To open a robot's battery hatch, a hand reaches under the tail of its lid; this panel lines that place and should stand out in colour. Datum: x across, y aft from the hull's middle, z up from the floor. The lid's tail ends at y 148 with its underside near z 288. Behind and below it the shell has a well with its floor at z 260 and front wall at y 123. The well lies 3.7 inside a line through (±130,103), (±67.5,128.5), (±56,171), (0,181), with a ledge 10 under the roof round it. A light guide from x -102 to 102 lies 0.4 inside that line, is 2.8 wide at the roof and must stay visible. The roof's middle line follows (y,z) (-70,293), (115,299) and (245,269), with its bend rounded to 450, and the roof is crowned across to a radius of 320; beside the guide's ends the hull's sides meet it near x ±106. Two 2.9 tapping screws come up through the floor at (±24.3,157). Fingers are the only load. 300 a year are needed.

The panel is a coloured dish with a rim, so I mould it in orange ABS, which needs no paint that fingers would wear off.

The dish has a 2.2 mm wall and rests on the well's floor, so its own floor is at z 262.2. That leaves about 25 mm upright under the lid's tail. Its rear wall slopes aft by 24 mm over its height, so the hand slides in. Between that slope and the tail's edge the way in is about 17 mm at the middle and 14 mm at x ±30, which takes bare fingers but is tight for gloves. Seventeen low ribs, 1.2 high, run fore and aft on the dish.

The rim follows the light guide and lies on the ledge at both sides of the well. Its play to the guide is 0.5 to 0.7 mm at the roof, as the draft of both opens the 0.2 mm set at z 265. Beyond the guide's ends it widens to the hull's edge and closes the line. A solid rim would be about 4 mm wide and 10 deep, and 8 wide at its ends, against the dish's 2.2: it would sink where it shows. So it is hollow from below on the guide's side, and at both sides of the well only its top, its side toward the lid and its end faces stay, each about 2.2 mm thick; 4 mm has no room for two side walls. Round the dish it is just a lip, 2 mm thick, on the dish's own wall.

Two bosses, 6.2 across where they meet the well's floor, have pilot holes 8.5 deep for the tapping screws. The screws enter from inside the hull, so none shows.

The model, in build123d:

```python
"""Rear panel."""

import math
from functools import cache
from build123d import *

LEFT, RIGHT = -1, 1
SIDES = (LEFT, RIGHT)
SHOULDER_Z = 204
BAND_INSET = 0.4
DRAFT = 1
BOSS_DRAFT = 0.6
NOSE = [(0, -281, 400), (66, -276, 34), (107, -196, 25)]
HIP, WAIST = (128, 144, 70), (53, 227.5)
HULL = [*NOSE, HIP, (*WAIST, 30), (0, 235, 150)]
SIDE_LEANS = (12, 14, 14.5, 19, 27)
ROOF, ROOF_RADII, ROOF_CROWN = [(-300, 213), (-174, 280), (-70, 293), (115, 299), (245, 269)], (120, 900, 450), 320
DECK = 10  # under the roof
LID_FRONT = [(0, -162, 42), (130, -85, 0)]
LIGHT_LINE = [(130, 103, 0), (67.5, 128.5, 6), (56, 171, 9), (0, 181, 170)]
REAR_GUIDE_END = 102
PANEL_RIM = (3.7, 7.5)
WELL_FRONT, WELL_Z, PANEL_T, SCOOP_TOP, SCOOP_RUN, SCOOP_RIBS, SCOOP_RIB_PITCH = (69, 123, 0), 260, 2.2, 285, 24, 17, 5.4
PANEL_SCREW = (24.3, 157)


def tan(degrees):
    return math.tan(math.radians(degrees))


def mirrored(points):
    """The points on both sides of the middle plane."""
    return [(side * x, *rest) for x, *rest in points for side in (SIDES if x else (RIGHT,))]


def ring(corners, z=0, inset=0):
    """A closed outline through anticlockwise corners (x, y, radius), its edges moved in by inset (one number, or one for each edge)."""
    count = len(corners)
    insets = list(inset) if isinstance(inset, (list, tuple)) else [inset] * count
    points = [Vector(x, y, z) for x, y, _ in corners]
    ways = [(points[(k + 1) % count] - points[k]).normalized() for k in range(count)]
    bends = []
    for k, (_, _, radius) in enumerate(corners):
        before, after, a, b = ways[k - 1], ways[k], insets[k - 1], insets[k]
        turn = before.cross(after).Z
        corner = points[k] + (after * a - before * b) / turn
        radius = radius and max(radius - math.copysign(1, turn) * min(a, b), 0.6 * radius)
        half = math.radians(before.get_angle(after)) / 2
        middle = corner + (after - before).normalized() * radius * (1 / math.cos(half) - 1)
        bends.append((corner - before * radius * math.tan(half), middle, corner + after * radius * math.tan(half), radius))
    edges = []
    for k, (start, middle, end, radius) in enumerate(bends):
        edges += [Edge.make_three_point_arc(start, middle, end)] if radius else []
        edges.append(Edge.make_line(end, bends[(k + 1) % count][0]))
    return Wire(edges)


def plan(half, z=0, inset=0):
    """A symmetric outline from its right half; a list of insets runs along that half, with those of the edges that cross the middle at its ends."""
    whole = [*half, *((-x, y, r) for x, y, r in half[::-1] if x)]
    if isinstance(inset, (list, tuple)):
        front, back = (inset[:1] if half[0][0] else []), (inset[-1:] if half[-1][0] else [])
        along = inset[len(front) : len(inset) - len(back)]
        inset = [*along, *back, *along[::-1], *front]
    return ring(whole, z, inset)


def stack(half, *levels):
    """A solid through the outline at several (height, inset)."""
    return Solid.make_loft([plan(half, z, inset) for z, inset in levels], ruled=True)


def moved(inset, more):
    return [i + more for i in inset] if isinstance(inset, (list, tuple)) else inset + more


def drafted(half, low, high, inset=0, draft=DRAFT):
    """A prism on the outline that narrows upward by the draft; inset holds at the low end."""
    more = (high - low) * tan(draft)
    return stack(half, (low, inset), (high, moved(inset, more)))


def post(x, y, root, tip, radius, draft=DRAFT):
    """A round boss or core pin of that radius at its tip, wider toward its root."""
    foot = Plane((x, y, root), z_dir=(0, 0, tip - root))
    return Solid.make_cone(radius + abs(tip - root) * tan(draft), radius, abs(tip - root), foot)


def pilot_core(x, y, mouth, end):
    """The room for a 2.9 tapping screw."""
    return post(x, y, mouth, end, 1.2 - abs(end - mouth) * tan(BOSS_DRAFT), BOSS_DRAFT)


def rib(x0, x1, y0, y1, root, tip, draft=DRAFT):
    """A wall with those sizes at its tip, thicker toward its root."""
    corners = [(min(x0, x1), min(y0, y1), 0), (max(x0, x1), min(y0, y1), 0), (max(x0, x1), max(y0, y1), 0), (min(x0, x1), max(y0, y1), 0)]
    return Solid.make_loft([ring(corners, root, -abs(tip - root) * tan(draft)), ring(corners, tip)], ruled=True)


def block(x0, x1, y0, y1, z0, z1):
    return Solid.make_box(abs(x1 - x0), abs(y1 - y0), abs(z1 - z0), Plane((min(x0, x1), min(y0, y1), min(z0, z1))))


RECESS = [*LID_FRONT, *LIGHT_LINE]
WELL = [WELL_FRONT, *LIGHT_LINE[2:]]


@cache
def sky(depth=0):
    """All that lies above the crowned roof, lowered by depth."""
    with BuildPart() as above:
        with BuildLine(Plane.YZ) as spine:
            FilletPolyline(*ROOF, radius=ROOF_RADII)
        rise = Vector(0, ROOF[1][0] - ROOF[0][0], ROOF[1][1] - ROOF[0][1])
        with BuildSketch(Plane((0, *ROOF[0]), x_dir=(1, 0, 0), z_dir=-rise)):
            Rectangle(280, 130)
            with Locations((0, -ROOF_CROWN)):
                Circle(ROOF_CROWN - depth, mode=Mode.SUBTRACT)
        sweep(path=spine.wire())
    return above.part.solid()


@cache
def hull_sides(wall=0):
    """The hull's leaning sides, from the shoulder up."""
    inset, z = BAND_INSET + 1.03 * wall, SHOULDER_Z - wall / 4
    return stack(HULL, (z, inset), (z + 104, [inset + 104 * tan(lean) for lean in SIDE_LEANS]))


def roof_layer(solid, top, bottom):
    """What lies of the solid between two depths under the roof."""
    return (solid & sky(bottom)) - sky(top)


def light_band(outer, inner, top=0, bottom=DECK):
    """A band along the rear light's line, between two insets and two depths under the roof."""
    band = drafted(RECESS, 265, 300, outer, BOSS_DRAFT) - drafted(RECESS, 264, 301, inner, -BOSS_DRAFT)
    return roof_layer(band & block(-120, 120, 90, 200, 260, 305), top, bottom - 0.04)


def scoop(wall=0, lift=0):
    """The hollow that lets fingers under the lid's tail; with wall, its outside."""
    side = PANEL_RIM[1] - wall
    levels = [(WELL_Z + PANEL_T - wall, (-6, side + 0.6, side + SCOOP_RUN + 0.6 * wall)), (SCOOP_TOP - wall / 2, (-6, side, side)), (305, (-6, side - 0.5, side - 0.5))]
    return stack(WELL, *((z + lift, inset) for z, inset in levels))


def under_scoop(inset):
    return drafted(WELL, WELL_Z, 305, (-3, inset, inset)) - sky(2)


def behind_deck():
    """What lies behind the well's front wall."""
    return rib(-100, 100, WELL_FRONT[1] + 0.3, 200, 305, WELL_Z - 1)


ribs = [rib(x - 0.6, x + 0.6, 148, 180, 255, 300, 0) for x in ((k - SCOOP_RIBS // 2) * SCOOP_RIB_PITCH for k in range(SCOOP_RIBS))]
with BuildPart() as panel:
    add(light_band(PANEL_RIM[0] - 0.1, PANEL_RIM[1] + 0.7) - (under_scoop(PANEL_RIM[0] - 1) & block(-90, 90, WELL_FRONT[1] + 15, 200, 250, 300)))
    add(light_band(0.2, PANEL_RIM[0] + 1) - rib(-REAR_GUIDE_END - 0.8, REAR_GUIDE_END + 0.8, 80, 200, 300, 260))
    add(hull_sides(), mode=Mode.INTERSECT)
    add(light_band(-1, PANEL_RIM[1] + 0.7 - PANEL_T, PANEL_T, DECK + 1) & hull_sides(PANEL_T), mode=Mode.SUBTRACT)  # hollow on the guide's side, so that the rim doesn't sink
    add(((scoop(PANEL_T) & behind_deck()) - sky(0.3)).fuse(*(post(x, y, SCOOP_TOP - 5, WELL_Z, 3.1) for x, y in mirrored([PANEL_SCREW]))))
    add(scoop().cut(*(part - scoop(lift=1.2) - sky(1) for part in ribs)), mode=Mode.SUBTRACT)
    add([pilot_core(x, y, WELL_Z, WELL_Z + 8.5) for x, y in mirrored([PANEL_SCREW])], mode=Mode.SUBTRACT)

result = panel.part
```
